A hollow reducer shaft in a robot's elbow carries cables through its middle and is driven from outside by a belt. The shaft's seat is 28 mm in diameter over a 25 mm bore, so its wall is only 1.5 mm and must not be dented or distorted. From a shoulder 29.9 mm in diameter the seat runs 21.5 mm to the shaft's end.

The belt is HTD, 3 mm pitch, 9 mm wide and 234 mm long, with its middle 15.5 mm from the shoulder. It comes from a 32-tooth pulley 54.8 mm away, whose only flange guards the edge away from the shoulder. The pulley must pass 1.35 N m at peak, in both directions, at up to 3,840 rpm. A technician fastens it with a key held across the shaft. 300 a year.

The thin shaft rules out set screws, whose points would dent a 1.5 mm wall. A clamp hub grips it all round instead.

Belt and centres give 50 teeth. The 15.5 mm between shoulder and belt middle is room for the hub: 9.5 mm of hub, a 1 mm flange and half of the 10 mm toothed face fill it exactly. The flange lies on the shoulder's side, where the other pulley has none.

The hub is 46 mm across. One 1 mm slit frees half of it from the flange, so clamping does not pull the teeth out of round. A second slit parts that half into two jaws. An M3 screw, 18.3 mm off the axis, draws them together across the shaft. At 1 kN of screw force and 0.15 friction, the grip is roughly 2 × 0.15 × 1,000 × 0.014 = 4 N m, three times the peak.

It is turned from 6061-T6, toothed, slit and anodised.

CAD program (CadQuery, mm):

```python
"""J4 reducer pulley. One slit frees half of the hub from the flange, a second parts that half into two jaws, and a screw across it draws them on the shaft."""

from math import pi

import cadquery as cq

# HTD 3M belt profile
PITCH, LINE, DEPTH, GROOVE, TIP = 3, 0.38, 1.2, 0.95, 0.25
FLANGE, GUARD = 1, 1.8

# the driven pulley of the J4 stage
TEETH, FACE, BORE, HUB = 50, 10, 28, 9.5

# the slit hub of the J4 pulley, which grips the thin hollow shaft all round
CLAMP_D, SLIT, SCREW_AT, SEAT, NOTCH = 46, 1, 18.3, 5, 6
SCREW, CLEAR = 3, 3.4

tip_radius = round(TEETH * PITCH / (2 * pi) - LINE, 2)
top, root = FACE / 2, -FACE / 2 - FLANGE
end = root - HUB
c = 0.3


def toothed_rim():
    """HTD: round roots, and flanks that open out into rounded tips."""
    grooves = (
        cq.Workplane("XY", origin=(0, 0, -top))
        .polarArray(tip_radius - DEPTH + GROOVE, 0, 360, TEETH)
        .circle(GROOVE)
        .extrude(FACE)
    )
    return (
        cq.Workplane("XY", origin=(0, 0, -top))
        .circle(tip_radius)
        .extrude(FACE)
        .cut(grooves)
        .edges("|Z")
        .fillet(TIP)
    )


def pulley():
    """The belt's middle is z = 0, the flange lies below."""
    flange = cq.Workplane("XY", origin=(0, 0, root)).circle(tip_radius + GUARD).extrude(FLANGE)
    hub = cq.Workplane("XY", origin=(0, 0, end)).circle(CLAMP_D / 2).extrude(HUB)
    return (
        toothed_rim()
        .union(flange)
        .union(hub)
        .faces("<Z")
        .workplane(origin=(0, 0, 0))
        .hole(BORE)
        .faces("<Z")
        .edges()
        .chamfer(c)
        .faces(">Z")
        .edges(cq.selectors.NearestToPointSelector((0, 0, top)))
        .chamfer(c)
    )


r = CLAMP_D / 2 + 1
flange_slit = (
    cq.Workplane("XY", origin=(0, 0, root - SLIT))
    .box(r, 2 * r, SLIT, centered=(False, True, False))
)
jaw_slit = (
    cq.Workplane("XY", origin=(0, 0, end))
    .box(r, SLIT, HUB, centered=(False, True, False))
)

clamp_screw = cq.Workplane("XZ", origin=(SCREW_AT, 0, (end + root - SLIT) / 2))
tapped = clamp_screw.circle(SCREW / 2).extrude(-r)  # drawn at its major diameter
clearance = clamp_screw.circle(CLEAR / 2).extrude(r)
# For the screw's head; it is open to the rim.
clamp_notch = (
    clamp_screw.workplane(offset=SEAT)
    .center(NOTCH / 2, 0)
    .slot2D(2 * NOTCH, NOTCH)
    .extrude(r - SEAT)
)

result = (
    pulley()
    .cut(flange_slit)
    .cut(jaw_slit)
    .cut(tapped)
    .cut(clearance)
    .cut(clamp_notch)
)
```
